Each drive wheel of a robotic mower has a gearmotor inside a sealed plastic tub. This part holds the gearmotor to the tub's wall and lets the shaft out. Datum: wheel axis at the wall's pad, z outward, in mm.

- Pad: flat, 51 across, with a 42.9 bore for the gearbox; bosses for 4.2 mm screws at (±27, ±20).
- Gearbox face at z = 0: pilot 25 across and 2 high, four M4 holes on a circle of 36 at 0, 90, 180 and 270 degrees.
- Shaft 12 across. It arrives with a 6901 bearing (12 x 24 x 6) on it, starting at z = 2. A 12 x 20 x 5 lip seal follows.
- The turning wheel hub, 52 across, begins at z = 21.
- 9 Nm peak torque; 38 N of wheel load at z = 42.
- Hose jets outside, electronics inside: no leak past pad, shaft or screws.
- 60,000 a year.

At 60,000 a year a die casting in A380 gives the plate, the nose and the screw holes in one shot. Only the bores need a cutter. They are cored 0.5 mm small per side, then machined in one set-up, because pilot, bearing and seal must share an axis.

From the gearbox side they step down: 25 mm for the pilot, 24.02 to z = 8 so that the bearing slides in, 20 to z = 13 for the seal, and 15 for the shaft. The nose round them ends at z = 15, 6 mm short of the hub.

The plate is 66 x 54 and 4 mm thick. Peak torque puts 9 / (4 x 0.0336) = 67 N on each tub screw and 125 N on each gearbox screw.

Water has two more ways in. A groove 1.5 deep takes a 44 x 2 O-ring, squeezed by a quarter, on the pad's land outside the bore. The gearbox screws pass from wet to dry, so each hole has a seat for a 4 x 1 ring.

CAD program (CadQuery, mm):

```python
"""Motor flange."""

import math
import cadquery as cq


def sides(places):
    """Each place on the left and on the right."""
    return [(x, side * y, *rest) for x, y, *rest in places for side in (-1, 1)]


LEAD_IN = 0.4
PAD_SCREWS = sides([(-27, 20), (27, 20)])
GEARBOX_PCD = 36
PILOT_D = 25
PILOT_L = 2
FLANGE_T = 4
FLANGE_NOSE = 15
SHAFT_D = 12
BEARINGS = {"6901": (12, 24, 6), "608": (8, 22, 7), "625": (5, 16, 5)}
LIP_SEAL, FLANGE_RING, SCREW_RING = (12, 20, 5), (44, 2), (4, 1)


def tan(degrees):
    return math.tan(math.radians(degrees))


def turned(points):
    """A half section (radius, z) revolved about z."""
    return cq.Workplane("XZ").polyline(points).close().revolve(360, (0, 0), (0, 1))


def pegs(places, d, length, draft):
    """Core pins standing on z = 0: d across at the foot, narrowing by the draft."""
    return cq.Workplane("XY").pushPoints(places).circle(d / 2).extrude(length, taper=draft)


GEARBOX_SCREWS = [
    (GEARBOX_PCD / 2 * math.cos(math.radians(90 * k)), GEARBOX_PCD / 2 * math.sin(math.radians(90 * k)))
    for k in range(4)
]


def flange_bores():
    """From the gearbox's side: (diameter, depth) of its pilot, the 6901 bearing, which slides in (H7), the lip seal and the shaft's way."""
    bearing = PILOT_L + BEARINGS["6901"][2]
    return [(PILOT_D, PILOT_L), (BEARINGS["6901"][1] + 0.02, bearing), (LIP_SEAL[1], bearing + LIP_SEAL[2]), (SHAFT_D + 3, FLANGE_NOSE)]


def ring_groove():
    """For an O-ring 44 x 2 in the face at z = 0, squeezed by a quarter."""
    r, floor = FLANGE_RING[0] / 2, 0.75 * FLANGE_RING[1]
    return turned([(r - 0.4, 0), (r + 2.5, 0), (r + 2.35, floor), (r - 0.25, floor)])


def ring_seats():
    """For O-rings 4 x 1 round the gearbox's screws in the face at z = 0, squeezed by a fifth."""
    bore, cord = SCREW_RING
    return pegs(GEARBOX_SCREWS, bore + 2.5 * cord, 0.8 * cord, 3)


def bore_section():
    """The stepped bore's half section, with lead-ins for the bearing and the lip seal."""
    points, start = [(0, 0)], 0
    for d, end in flange_bores():
        if start and end < FLANGE_NOSE:
            points += [(d / 2 + LEAD_IN, start), (d / 2, start + LEAD_IN)]
        else:
            points.append((d / 2, start))
        points.append((d / 2, end))
        start = end
    return points + [(0, FLANGE_NOSE)]


def make_motor_flange():
    plate = (
        cq.Workplane("XY")
        .placeSketch(
            cq.Sketch()
            .rect(2 * PAD_SCREWS[-1][0] + 12, 2 * PAD_SCREWS[-1][1] + 14)
            .vertices()
            .fillet(7)
        )
        .extrude(FLANGE_T, taper=3)
    )
    nose = (
        turned([(0, FLANGE_T), (14.3, FLANGE_T), (14, FLANGE_NOSE - 4.5), (12.6, FLANGE_NOSE), (0, FLANGE_NOSE)])
        .faces(">Z")
        .edges("%CIRCLE")
        .fillet(1)
    )
    return (
        plate.union(nose)
        .cut(ring_groove())
        .cut(turned(bore_section()))
        .cut(ring_seats())
        .cut(pegs(GEARBOX_SCREWS, 4.6, FLANGE_T, 2))
        .cut(pegs(PAD_SCREWS, 4.9, FLANGE_T, 2))
    )


result = make_motor_flange()
```
